- Side wall of the cover over a robot's right shoulder drive; keeps purge air in and powder out.
- Datum: the turret's side plate. Distances out are from its face; y is rearward from the waist axis and z is up from the floor.
- Outer outline: straights tangent to arcs at (y, z, radius) 215, 395, 40; 195, 660, 60; −35, 796, 143; −140, 395, 40.
- A 1.6 mm gasket gap lies at the plate. A 5 mm aluminium mounting flange fits inside that end.
- The plastic lid fits inside the other end, 200 to 220 mm out, with a 2.2 mm squeezed seal. It takes 3.5 mm tapping screws 211 mm out.
- The lid has finger recesses in its lower edge, 80 mm wide, at y −62 and 137, starting 205 mm out.
- Pressure: up to 3 mbar.
- 60 a year.

Pressing or moulding a cover this size would need a tool that 60 a year cannot repay. I cut a strip of 2 mm 5052 by laser, roll its four corners and weld it shut. This alloy bends and welds well, and the strip can be drawn tight round the mounting flange before the seam closes.

The band is 215.4 mm deep. It starts at the gasket and ends 217 mm out, so the lid stands 3 mm proud and its lip can be gripped.

Holes of 4 mm for the lid screws are cut in the flat strip. Along the straights they are 57 to 66 mm apart, close enough to press the lid's seal evenly. I leave them out at the recesses, where two notches, 80 × 12 mm, let fingers in.

The model, in CadQuery:

```python
"""Right cover band. x is the brief's y, and y is its z; z runs outward from the turret's middle, so the side plate's face lies at z = 180."""

from math import acos, atan2, cos, degrees, hypot, radians, sin
import cadquery as cq

GASKET_SQUEEZED = 1.6  # closed-cell sponge
TURRET_BOX_HALF = 180
COVER_BAND_END, COVER_SHEET = 397, 2
COVER_SCREW_LINE, COVER_SCREW_PITCH, COVER_HOLE = 391, 70, 4
COVER_CROWN_SCREWS = (75, 105, 135, 165)
LID_GRIP_AT, LID_GRIP_WIDE, LID_GRIP_HIGH = (-62, 137), 80, 12  # two finger recesses under each lid
COVER_CORNERS = [(215, 395, 40), (195, 660, 60), (-35, 796, 143), (-140, 395, 40)]


def polar(radius, angle, about=(0, 0)):
    return about[0] + radius * cos(radians(angle)), about[1] + radius * sin(radians(angle))


def on_edge(point, z, angle):
    return cq.Plane(origin=(*point, z), xDir=(0, 0, 1), normal=(*polar(1, angle), 0)).location


def tangents(corners):
    """The angle of the outward normal of each straight between circles (x, y, radius) that follow anticlockwise."""
    return [degrees(atan2(v - y, u - x) - acos((r - s) / hypot(u - x, v - y)))
            for (x, y, r), (u, v, s) in zip(corners, corners[1:] + corners[:1])]


def outline(corners, inset=0):
    """The outline of a band round these circles."""
    normals = tangents(corners)
    path = cq.Workplane("XY", origin=(0, 0, COVER_START)).moveTo(*polar(corners[0][2] - inset, normals[-1], corners[0]))
    for k, (x, y, r) in enumerate(corners):
        u, v, s = corners[(k + 1) % len(corners)]
        middle = normals[k - 1] + (normals[k] - normals[k - 1]) % 360 / 2
        path = (
            path
            .threePointArc(polar(r - inset, middle, (x, y)), polar(r - inset, normals[k], (x, y)))
            .lineTo(*polar(s - inset, normals[k], (u, v)))
        )
    return path.close()


def along_cover(pitch):
    """Points on the straights of the covers' outline, each with the angle of its normal."""
    points = []
    for first, second, normal in zip(COVER_CORNERS, COVER_CORNERS[1:] + COVER_CORNERS[:1], tangents(COVER_CORNERS)):
        a, b = (cq.Vector(*polar(r, normal, (x, y)), 0) for x, y, r in (first, second))
        margin = (b - a).normalized() * 12
        spans = max(1, round((b - a).Length / pitch))
        points += [((a + margin + (b - a - margin * 2) * (k / spans)).toTuple()[:2], normal) for k in range(spans + 1)]
    return points


COVER_START, COVER_BOTTOM = TURRET_BOX_HALF + GASKET_SQUEEZED, COVER_CORNERS[0][1] - COVER_CORNERS[0][2]


def lid_screws():
    """Along the straights, clear of the finger recesses, and over the crown."""
    straights = [((x, y), normal) for (x, y), normal in along_cover(COVER_SCREW_PITCH)
                 if all(hypot(x - at, y - COVER_BOTTOM) > LID_GRIP_WIDE / 2 for at in LID_GRIP_AT)]
    return straights + [(polar(COVER_CORNERS[2][2], normal, COVER_CORNERS[2]), normal) for normal in COVER_CROWN_SCREWS]


GRIP_FLOOR = COVER_BAND_END - LID_GRIP_HIGH
height = COVER_BAND_END - COVER_START

drill = cq.Solid.makeCylinder(COVER_HOLE / 2, COVER_SHEET, cq.Vector(0, 0, -COVER_SHEET))
holes = (
    cq.Workplane("XY")
    .pushPoints([on_edge(point, COVER_SCREW_LINE, normal) for point, normal in lid_screws()])
    .eachpoint(lambda place: drill.moved(place))
)
grips = (
    cq.Workplane("XY", origin=(0, 0, GRIP_FLOOR))
    .pushPoints([(x, COVER_BOTTOM) for x in LID_GRIP_AT])
    .rect(LID_GRIP_WIDE, 2 * COVER_SHEET)
    .extrude(LID_GRIP_HIGH)
)

band = (
    outline(COVER_CORNERS).extrude(height)
    .cut(outline(COVER_CORNERS, COVER_SHEET).extrude(height))
    .cut(holes)
    .cut(grips)
)

result = band
```
